A welded box column of a gantry, 336 x 996 mm inside with 12 mm walls, needs an inner stiffener that keeps its section square. Two sloping braces, each 100 wide, meet one long wall near the upper stiffener's level, centred 410 each side of the column's middle; each pushes or pulls that wall with up to 19 kN. Cable bundles about 65 mm across run down the column on its long centre line, 250 each side of the middle, and are pulled in after welding. The stiffener goes in while the second long wall is still off. There are two in each of two columns, so 160 a year.

A flat plate that fills the column, 336 x 996, touches all four walls. I laser-cut it from 8 mm S235 and weld it to the three walls that stand when it goes in.

The cables need a way through, so the middle is open: a window of 200 x 720 with 50 mm corners. It reaches 360 each way, well past the bundles at 250, and leaves room to pull in more.

The window's length follows from the braces. They press on the wall from 360 to 460 off the middle, which is exactly where the window has ended and the plate is solid across the column. There 19 kN on 100 x 8 mm of edge is 24 N/mm². Along the long walls a 68 mm band remains.

The part in OpenSCAD (millimetres):

```openscad
// Column diaphragm.

$fn = 96;
eps = 0.01;

COLUMN_W = 360;
COLUMN_D = 1020;
COLUMN_T = 12;
DIAPHRAGM_T = 8;

outline = [COLUMN_W - 2 * COLUMN_T, COLUMN_D - 2 * COLUMN_T];
t = DIAPHRAGM_T;
window = [COLUMN_W - 160, COLUMN_D - 300];
window_r = 50;

module rounded_rect(size, r) {
    offset(r = r)
        square([size[0] - 2 * r, size[1] - 2 * r], center = true);
}

linear_extrude(height = t)
    difference() {
        square(outline, center = true);
        rounded_rect(window, window_r);
    }
```
